To set the height of a microscope's condenser, a hand-turned steel pinion drives a rack screwed to the back of the condenser's slide. The pinion has 20 teeth of module 0.5, 10 mm wide and 11 mm over the tips, and its axis lies 8.5 mm from the slide's flat face; with the condenser at the top, two M3 holes in that face lie 9 mm below and 22 mm above the axis, and the face itself runs from 16.5 mm below to 46 mm above. From there the condenser descends 12 mm, the teeth carry about 18 N, and 20,000 racks are made a year.

The distance to the pinion sets the thickness: 8.5 mm less the 5 mm pitch radius, plus 0.5 mm of tooth above the pitch line, is 4 mm. The width matches the pinion's 10 mm.

Only the stretch that the pinion uses is toothed. Its tips reach 3.2 mm to either side of its axis, so 12 mm of travel needs 12 + 2 x 3.2 = 18.4 mm of teeth. Fifteen gaps cover 22 mm and still end short of both countersinks. The bar is 40 mm long and extends 4.5 mm past each screw, which leaves 1.1 mm of metal beyond the countersinks.

It is milled from brass C360, which cuts cleanly at this small module and runs well against steel. The load is light: with a form factor of 0.3, the root sees 18/(10 x 0.5 x 0.3) = 12 MPa.

The model, in build123d:

```python
"""Condenser rack."""

from collections import namedtuple
from itertools import pairwise
from math import pi, radians, tan
from build123d import *

DRAFT = 1
UP, DOWN, FRONT, BACK, RIGHT, LEFT = (Vector(v) for v in ((0, 0, 1), (0, 0, -1), (1, 0, 0), (-1, 0, 0), (0, 1, 0), (0, -1, 0)))
Drilled = namedtuple("Drilled", "at along d depth tap tap_depth countersink reamed", defaults=(0, 0, 0, 0))  # reamed: what the drill leaves for the reamer
RACK_W = 10
MODULE, BACKLASH, PRESSURE_ANGLE = 0.5, 0.04, 20


def steps(start, *lengths):
    """A turned profile of (diameter, z) from cylinders, each given as (diameter, z at its end)."""
    return [point for (_, z0), (d, z1) in pairwise([(0, start), *lengths]) for point in ((d, z0), (d, z1))]


LIFT = Vector(-49, 0, 106.5)
LIFT_RACK_T, LIFT_RACK_Z, LIFT_RACK_SCREWS, LIFT_RACK_GAPS = 4, (93, 133), (97.5, 128.5), (-3, 11)


def turned(outside, bore):
    ends = [(0, outside[-1][1]), (0, bore[-1][1] if bore else outside[0][1])] if not bore or bore[-1][1] < outside[-1][1] else []
    with BuildPart() as body:
        with BuildSketch(Plane.XZ):
            Polygon(*[(d / 2, z) for d, z in [*outside, *ends, *bore[::-1]]], align=None)
        revolve(axis=Axis.Z)
    return body.part


def drafted(sketch, z, angle=DRAFT, plane=Plane.XY):
    """The sketch at z[0], narrowing toward z[1]."""
    solid = Solid.extrude_taper(sketch.face(), (0, 0, abs(z[1] - z[0])), angle)
    return plane.location * Pos(0, 0, z[0]) * (solid if z[1] > z[0] else solid.mirror(Plane.XY))


def pad(x, y, z, angle=DRAFT, radius=0, plane=Plane.XY):
    """A block between limits, narrowing from z[0] toward z[1]."""
    with BuildSketch() as outline, Locations((sum(x) / 2, sum(y) / 2)):
        Rectangle(abs(x[1] - x[0]), abs(y[1] - y[0]))
        if radius:
            fillet(outline.vertices(), radius)
    if angle:
        return drafted(outline.sketch, z, angle, plane)
    return plane.location * Pos(0, 0, z[0]) * Solid.extrude(outline.face(), (0, 0, z[1] - z[0]))


def both(half, middle=0):
    return middle - half, middle + half


def drills(holes):
    """What drill, tap and countersink take out."""
    cutters = []
    for h in holes:
        profile = steps(-0.5, (h.tap, h.tap_depth), (h.d, h.depth)) if h.tap else steps(-0.5, (h.d, h.depth))
        if h.countersink:
            profile[:1] = [(h.countersink, 0), (h.d, (h.countersink - h.d) / 2)]
        cutters.append(Plane(h.at, z_dir=h.along).location * turned([*profile, (0.1, h.depth + 0.3 * h.d)], []))
    return cutters


Rack = namedtuple("Rack", "thickness ends gaps holes")


def rack_sizes(thickness, ends, gaps, screws, pinion):
    """A rack is drawn about its pitch point, with the teeth toward -x."""
    return Rack(thickness, [z - pinion.Z for z in ends], gaps, [Drilled((-MODULE, 0, z - pinion.Z), FRONT, 3.4, thickness + 1, countersink=6.8) for z in screws])


LIFT_RACK = rack_sizes(LIFT_RACK_T, LIFT_RACK_Z, LIFT_RACK_GAPS, LIFT_RACK_SCREWS, LIFT)
sizes = LIFT_RACK

half = lambda x: (pi * MODULE / 2 + BACKLASH) / 2 - x * tan(radians(PRESSURE_ANGLE))
with BuildPart() as bar:
    add(pad((-MODULE, sizes.thickness - MODULE), both(RACK_W / 2), sizes.ends, 0))
    with BuildSketch(Plane.XZ), Locations([(0, k * pi * MODULE) for k in range(sizes.gaps[0], sizes.gaps[1] + 1)]):
        Polygon(*[(x, s * half(x)) for x, s in ((-MODULE, -1), (1.25 * MODULE, -1), (1.25 * MODULE, 1), (-MODULE, 1))], align=None)
    extrude(amount=RACK_W, both=True, mode=Mode.SUBTRACT)
    add(drills(sizes.holes), mode=Mode.SUBTRACT)

result = bar.part
```
